Design the fixed base of a palletizing arm; 150 a year. Heights are from its mounting plane, the rest from the turning axis. Seen from above, angles run anticlockwise, with the rear at 180° and the door side at 270°.

- Below: a steel plate with a 790 mm opening and M20 threads at (±400, ±310) and (±310, ±400).
- At 264 mm: the fixed face of the waist reducer, with a 330 mm spigot and nine M16 threads on a 270 mm circle, in threes 12° apart about 60°, 180° and 300°. The screws go in from below. A 120 x 12 mm shaft seal sits just under this face. Grease leaves the reducer through this face 88 mm behind the axis, inside a 200 mm O-ring. The reducer's outer seal is at 274 mm.
- A stop dog on the turntable sweeps radii 315 to 366 down to 340 mm; the turntable's floor is at 388, with a 12 mm gauge hole 281 mm behind the axis for zeroing.
- At the rear, a stop bracket on a plane at 247 mm takes 80 kN sideways. Its eight M12 screws stand 356, 394, 432 and 470 mm behind the axis, 80 mm to either side.
- Cables enter at the rear and leave up the axis; a 150 x 90 mm battery board goes on the door side, 90° from the rear.

The arm tips it with 10 kN m. Electrics must stay dry and dust-free (IP54).

This is a stiff, hollow, heavy piece with ducts on two sides, so it is a sand casting in iron, poured round one core.

The foot is 900 mm square and 45 high. Only four pads of 180 mm touch the plate, 3 mm proud, with two M20 screws through each, so little is machined and the foot can't rock on its middle.

A flared drum with walls of about 11 mm, and up to 19 above the deck, rises to a radius of 305, which clears the dog by 9 mm. Its deck is 40 mm thick, 42 under the screw heads; I estimate 26 MPa there from the tipping moment.

A duct to the rear and one to the door side share the drum's dry room, and end in flat faces for gasketed lids. The rear duct's roof is left thick for the stop's eight blind M12 threads. A 710 mm opening below gives access to the reducer's screws. Three 20 mm holes drain the drum above the deck.

The part in CadQuery (millimetres):

```python
"""Base: the rear is at -x and the door side at -y; J1 is the waist's turning axis."""

import math
import cadquery as cq

UP, DOWN = (0, 0, 1), (0, 0, -1)
RIGHT, LEFT = (1, 0, 0), (-1, 0, 0)
FRONT = (0, -1, 0)
LOW = (True, True, False)


class Holes:
    """Equal holes with their mouths at `at`; `out` points out of the metal; sink is a counterbore (d, depth)."""

    def __init__(self, at, out, d, depth, kind="drilled", through=False, sink=None, point=140):
        self.at, self.out = at, out
        self.d, self.depth = d, depth
        self.kind = kind  # drilled, tapped or reamed
        self.through = through
        self.sink = sink
        self.point = point  # the drill's angle


class Seat:
    """Stepped bores, (d, depth, whether it is a fit) from the mouth inward, opened from a cored hole of d `rough`."""

    def __init__(self, at, out, steps, rough=0):
        self.at, self.out = at, out
        self.steps, self.rough = steps, rough


class Facing:
    """A machined face: round (size is d) or square (size is w, h), under `stock` of metal."""

    def __init__(self, at, out, size, rough=0, stock=4):
        self.at, self.out = at, out
        self.size, self.rough, self.stock = size, rough, stock


def polar(length, angle, origin=(0, 0)):
    return (origin[0] + length * math.cos(math.radians(angle)), origin[1] + length * math.sin(math.radians(angle)))


def ring(d, count, start=0):
    return [polar(d / 2, start + 360 * k / count) for k in range(count)]


def post_bolts(r):
    """A group of bolts in each of the three posts of a reducer's carrier."""
    return [polar(r.carrier_circle / 2, post + r.carrier_spread * (2 * k / (r.per_post - 1) - 1)) for post in (60, 180, 300) for k in range(r.per_post)]


def corners(u, v):
    return [(i * u, j * v) for i in (-1, 1) for j in (-1, 1)]


def at_z(z, spots=((0, 0),)):
    return [(x, y, z) for x, y in spots]


def at_y(y, spots):
    return [(x, y, z) for x, z in spots]


def at_x(x, spots):
    return [(x, y, z) for y, z in spots]


DRAFT = 2  # degrees, on the faces of castings that leave the sand with the pattern
STOCK = 4  # on cast faces that are machined
LEAD_IN = 1
PITCH = {3: 0.5, 4: 0.7, 5: 0.8, 6: 1, 8: 1.25, 10: 1.5, 12: 1.75, 16: 2, 20: 2.5}
CLEAR = {3: 3.4, 4: 4.5, 5: 5.5, 6: 6.6, 8: 9, 10: 11, 12: 13.5, 16: 17.5, 20: 22}
GREASE_PLUG = (8, 1, 8)  # DIN 906: thread, pitch, length
CLAMP_HOLE = 9  # through the iron castings, for the screws that hold them on the machine's table


def long_grease_port(at, out, depth):
    """A way out for grease through a thick wall: drilled through, and tapped at its mouth for a plug."""
    d, pitch, length = GREASE_PLUG
    return Holes([at], out, d - pitch, depth, through=True, sink=(d, length + 4))


ZERO_HOLE = 12


class Reducer:
    def __init__(self, output, carrier_circle, carrier_spread, per_post=3):
        self.output = output
        self.carrier_circle = carrier_circle
        self.carrier_spread = carrier_spread
        self.per_post = per_post  # carrier bolts


J1_REDUCER = Reducer(330, 270, 12)
BASE_FOOT = (900, 110, 45)  # across, corner, thick
BASE_GAP = 3  # the foot's rim clears the pedestal; four pads carry it
BASE_PADS, BASE_PAD = corners(350, 350), 180
BASE_CONE = [(404, 30), (350, 152), (309, 250), (305, 378)]  # radius, height
BASE_WALL = 11
BASE_BLEND = 20  # between cone and foot
BASE_RELIEF, BASE_POCKET = 29, [(426, 100, 8), (422, 236, 12), (356, 236, 12)]  # top and outline of the eight pockets under the foot
BASE_FLOOR = (710, 10, 30)  # the ring that takes the bottom cover: bore, seat, top
BOTTOM_COVER, BOTTOM_SCREWS = 772, ring(746, 20, 9)
J1_DECK = 264  # the reducer stands on it
DECK = (224, 264)  # its underside and top as cast; it bears the arm's tipping moment, 10 kN m, at 26 MPa
DRUM_NOTCHES = (12, 60, 10)  # in the drum's upper edge: number, width, depth
DRUM_DRAINS = [Holes(at_z(J1_DECK + 8, [polar(312, a)]), (*polar(1, a), 0), 20, 34, point=118) for a in (45, 90, 135)]  # their bottoms lie under the deck, and 12 under the reducer's seal
DUCT_END = 500
FRONT_DUCT, REAR_DUCT = (320, 175), (260, 245)  # width, top
REAR_ROOM = (224, 196, 42, 115)  # width, height, corner, middle: it leaves a thick roof under the J1 stop
BASE_BOLTS = [(i * a, j * b) for a, b in ((400, 310), (310, 400)) for i, j in corners(1, 1)]
LID_SCREWS = corners(143, 72)
PLATE_SCREWS = corners(112, 106)
LID_MIDDLE, PLATE_MIDDLE = (FRONT_DUCT[1] + BASE_GAP) / 2, (REAR_DUCT[1] + BASE_GAP) / 2
BASE_SOLES = Facing(at_z(0, BASE_PADS), DOWN, BASE_PAD + 6)
BASE_COVER_SEAT = Facing(at_z(BASE_FLOOR[1]), DOWN, BOTTOM_COVER + 8, rough=BASE_FLOOR[0], stock=BASE_FLOOR[1] - BASE_GAP)
BASE_COVER_HOLES = Holes(at_z(BASE_FLOOR[1], BOTTOM_SCREWS), DOWN, 6, 13, "tapped")
BASE_DECK_UNDERSIDE = Facing(at_z(DECK[0] - 2), DOWN, 312, rough=228)
BASE_REDUCER_SEAT = Seat(at_z(J1_DECK + 5), UP, ((J1_REDUCER.output, 5, True), (120, 17, True), (106, J1_DECK + 5 - DECK[0], False)), 94)
BASE_ANCHOR_HOLES = Holes(at_z(BASE_FOOT[2], BASE_BOLTS), UP, CLEAR[20], BASE_FOOT[2], through=True, sink=(34, 12))
BASE_CARRIER_HOLES = Holes(at_z(DECK[0] - 2, post_bolts(J1_REDUCER)), DOWN, CLEAR[16], J1_DECK + 7 - DECK[0], through=True)
EARTH_ANGLE = 240
BASE_EARTH_HOLE = Holes(at_z(DECK[0] - 2, [polar(J1_REDUCER.carrier_circle / 2, EARTH_ANGLE)]), DOWN, 6, 14, "tapped")  # on bare metal
J1_DRAIN_AT = (-88, 0)  # grease goes in at the top of the waist's gears, down through them and the reducer, and out here
BASE_DRAIN = long_grease_port((*J1_DRAIN_AT, DECK[0]), DOWN, J1_DECK + 5 - DECK[0])
HARNESS_ANGLE = 120
BASE_HARNESS_HOLE = Holes(at_z(DECK[0] - 2, [polar(J1_REDUCER.carrier_circle / 2, HARNESS_ANGLE)]), DOWN, 8, 16, "tapped")  # for the harness clamp's stud
J1_ZERO_AT = (-281, 0)  # a gauge pin through the turntable's floor zeroes J1
BASE_ZERO_HOLE = Holes(at_z(BASE_CONE[-1][1], [J1_ZERO_AT]), UP, ZERO_HOLE, 14, "reamed")
BASE_LID_HOLES = Holes(at_y(-DUCT_END, [(x, LID_MIDDLE + z) for x, z in LID_SCREWS]), FRONT, 6, 14, "tapped")
BASE_PLATE_HOLES = Holes(at_x(-DUCT_END, [(y, PLATE_MIDDLE + z) for y, z in PLATE_SCREWS]), LEFT, 6, 14, "tapped")
BASE_CLAMPS = Holes(at_z(BASE_FOOT[2], corners(425, 200)), UP, CLAMP_HOLE, BASE_FOOT[2], through=True)
STOP_PAD = REAR_DUCT[1] + 2
STOP_FOOT = (-520, -335, 20)  # x from and to, thickness
STOP_SCREWS = [(x, y) for x in (-356, -394, -432, -470) for y in (-80, 80)]
BASE_STOP_FACE = Facing(at_z(STOP_PAD, [((STOP_FOOT[1] - DUCT_END) / 2, 0)]), UP, (STOP_FOOT[1] + DUCT_END, REAR_DUCT[0] - 10))
BASE_STOP_HOLES = Holes(at_z(STOP_PAD, STOP_SCREWS), UP, 12, 23, "tapped")


def belt(circles):
    """The outline that runs anticlockwise round circles (x, y, r)."""
    ways = []
    for (x0, y0, r0), (x1, y1, r1) in zip(circles, circles[1:] + circles[:1]):
        ways.append(math.degrees(math.atan2(y1 - y0, x1 - x0) - math.acos((r0 - r1) / math.hypot(x1 - x0, y1 - y0))))
    outline = cq.Workplane()
    for k, (x, y, r) in enumerate(circles):
        arrive, turn = ways[k - 1], (ways[k] - ways[k - 1]) % 360
        start, middle, end = [polar(r, arrive + turn * t, (x, y)) for t in (0, 0.5, 1)]
        outline = outline.lineTo(*start) if k else outline.moveTo(*start)
        outline = outline.threePointArc(middle, end)
    return outline.close()


def oblong(w, h, r, centre=(0, 0)):
    return cq.Workplane().placeSketch(cq.Sketch().push([centre]).rect(w, h).reset().vertices().fillet(r))


def slab(outline, start, end, edge=0):
    """An outline raised from z = start to z = end; it narrows by the draft, and its far edge is rounded."""
    part = outline.extrude(abs(end - start), taper=DRAFT)
    if edge:
        part = part.faces(">Z").edges().fillet(edge)
    if end < start:
        part = part.mirror("XY")
    return part.translate((0, 0, start))


def disc(x, y, r):
    return cq.Workplane().moveTo(x, y).circle(r)


def turned(profile):
    """A solid of revolution about z from corners (r, z)."""
    return cq.Workplane("XZ").polyline(profile).close().revolve(360, (0, 0), (0, 1))


def washer(bore, outside, low, high):
    return cq.Workplane("XY", origin=(0, 0, low)).circle(outside / 2).circle(bore / 2).extrude(high - low)


def frame(at, out):
    """A place whose z points along `out`, and whose x is the piece's x where that can be."""
    return cq.Plane(at, RIGHT if abs(out[0]) < 1e-6 else (-out[1], out[0], 0), out).location


def tap_drill(d):
    return round(d - PITCH[d] + 0.01, 1)


def drill_depth(holes):
    """How deep the full diameter of the drill goes."""
    return holes.depth + {"tapped": 3 * PITCH.get(holes.d, 0), "reamed": 2, "drilled": 0}[holes.kind]


def cutter(feature):
    """The room that one hole, seat or facing takes, with its mouth on z = 0."""
    if isinstance(feature, Facing):
        outline = oblong(*feature.size, 10) if isinstance(feature.size, tuple) else disc(0, 0, feature.size / 2)
        return outline.extrude(feature.stock + 1)
    if isinstance(feature, Seat):
        profile, top = [(0, 0)], 0
        for d, depth, fit in feature.steps:
            profile += [(d / 2 + LEAD_IN, -top), (d / 2, -top - LEAD_IN)] if fit else [(d / 2, -top)]
            profile, top = profile + [(d / 2, -depth)], depth
        return turned(profile + [(0, -top)])
    r, depth = feature.d / 2, feature.depth
    if feature.sink:
        profile = [(feature.sink[0] / 2, 0), (feature.sink[0] / 2, -feature.sink[1]), (r, -feature.sink[1])]
    else:
        profile = [(r, 0)]
    if feature.through:
        return turned([(0, 0), *profile, (r, -depth - 1), (0, -depth - 1)])
    core = {"tapped": tap_drill(feature.d) / 2 if feature.d in PITCH else 0, "reamed": r - 0.1, "drilled": r}[feature.kind]
    below = [(core, -depth), (core, -drill_depth(feature))] if core < r else []
    return turned([(0, 0), *profile, (r, -depth), *below, (0, -drill_depth(feature) - core / math.tan(math.radians(feature.point / 2)))])


def machine(part, *features):
    """Cuts holes, seats and facings into the part."""
    for feature in features:
        tool = cutter(feature).val()
        part = part.cut(cq.Compound.makeCompound([tool.moved(frame(at, feature.out)) for at in feature.at]))
    return part


def base_cone(inset=0):
    """The flared drum, or with an inset the room inside it."""
    cone = [(r - inset, z) for r, z in BASE_CONE]
    foot = [(cone[0][0], BASE_GAP)] if inset else []
    points = [*foot, *cone, (0, cone[-1][1]), (0, (foot or cone)[0][1])]
    side = cq.Sketch().polygon([*points, points[0]]).reset()
    for (r, level), radius in zip(cone[1:3], (700, 170)):
        side = side.vertices(cq.selectors.NearestToPointSelector((r, level, 0))).fillet(radius).reset()
    return cq.Workplane("XZ").placeSketch(side).revolve(360, (0, 0), (0, 1))


def base_outside():
    across, corner, thick = BASE_FOOT
    rim_r, rim = BASE_CONE[-1]
    part = (
        slab(oblong(across, across, corner), BASE_GAP, thick, 8)
        .union(base_cone())
        .edges(cq.selectors.BoxSelector((-1, -1, thick - 1), (1, 1, thick + 1)))
        .fillet(BASE_BLEND)
        .union(slab(oblong(FRONT_DUCT[0], DUCT_END - 110, 30, (0, -DUCT_END / 2 - 95)), BASE_GAP, FRONT_DUCT[1], 4))
        .union(slab(oblong(DUCT_END - 110, REAR_DUCT[0], 30, (-DUCT_END / 2 - 95, 0)), BASE_GAP, REAR_DUCT[1], 4))
        # the ducts end square, against their cores
        .intersect(cq.Workplane().box(3 * DUCT_END, 3 * DUCT_END, 2 * DUCT_END).translate((DUCT_END / 2, DUCT_END / 2, 0)))
        .cut(slab(disc(0, 0, rim_r - BASE_WALL), rim + 1, DECK[1], 8))
    )
    count, width, depth = DRUM_NOTCHES
    notch = slab(oblong(50, width, 8), rim + 1, rim - depth, 6).translate((rim_r - BASE_WALL / 2, 0, 0))
    notches = [notch.rotate((0, 0, 0), (0, 0, 1), (180 + 360 * k) / count).val() for k in range(count)]
    part = (
        part.cut(cq.Compound.makeCompound(notches))
        .union(slab(disc(0, 0, J1_REDUCER.output / 2 + 12), DECK[1], J1_DECK + 5))
        .union(slab(disc(*J1_ZERO_AT, 20), DECK[1] - 1, rim))
        .union(slab(oblong(BASE_STOP_FACE.size[0] - 8, BASE_STOP_FACE.size[1] - 24, 12, BASE_STOP_FACE.at[0][:2]), REAR_DUCT[1] - 1, STOP_PAD + STOCK))
    )
    for x, y in BASE_PADS:
        part = part.union(slab(disc(x, y, BASE_PAD / 2), BASE_GAP, -STOCK))
    return part


def base_pockets():
    """They end at the ducts' walls, so that none opens the sealed room."""
    pocket = slab(belt(BASE_POCKET), BASE_GAP - 1, BASE_RELIEF, 5)
    pockets = [p.rotate((0, 0, 0), (0, 0, 1), 90 * k).val() for p in (pocket, pocket.mirror("XZ")) for k in range(4)]
    return (
        cq.Workplane(obj=cq.Compound.makeCompound(pockets))
        .cut(cq.Workplane().box(FRONT_DUCT[0], DUCT_END, FRONT_DUCT[1], centered=LOW).translate((0, -DUCT_END, 0)))
        .cut(cq.Workplane().box(DUCT_END, *REAR_DUCT, centered=LOW).translate((-DUCT_END, 0, 0)))
    )


def base_room():
    """What the core leaves free: the drum and both ducts, which are the sealed room of the electrics."""
    length, middle = DUCT_END - 190, -200 - (DUCT_END - 190) / 2
    width, height, corner, level = REAR_ROOM
    front = cq.Workplane().box(FRONT_DUCT[0] - 32, length, FRONT_DUCT[1] - 31).edges("|Y").fillet(36)
    rear = cq.Workplane().box(length, width, height).edges("|X").fillet(corner)
    return (
        base_cone(BASE_WALL + 1)
        .intersect(cq.Workplane().box(2 * DUCT_END, 2 * DUCT_END, DECK[0], centered=LOW))
        .union(front.translate((0, middle, LID_MIDDLE)))
        .union(rear.translate((middle, 0, level)))
        .cut(washer(BASE_FLOOR[0], 2 * BASE_CONE[0][0], 0, BASE_FLOOR[2]))
        .cut(washer(BASE_DECK_UNDERSIDE.rough + 8, BASE_DECK_UNDERSIDE.size - 8, DECK[0] - 2 - STOCK, DECK[0] + 1))
        .union(disc(0, 0, BASE_REDUCER_SEAT.rough / 2).extrude(DECK[1] - DECK[0] + 26).translate((0, 0, DECK[0] - 10)))
    )


base = base_outside().cut(base_room()).cut(base_pockets())
base = machine(base, BASE_SOLES, BASE_DECK_UNDERSIDE, BASE_REDUCER_SEAT, BASE_ANCHOR_HOLES, BASE_CARRIER_HOLES, BASE_EARTH_HOLE, BASE_HARNESS_HOLE, BASE_DRAIN)
base = machine(base, BASE_LID_HOLES, BASE_PLATE_HOLES, BASE_STOP_FACE, BASE_STOP_HOLES, BASE_ZERO_HOLE, BASE_CLAMPS, BASE_COVER_SEAT, BASE_COVER_HOLES, *DRUM_DRAINS)

result = base
```
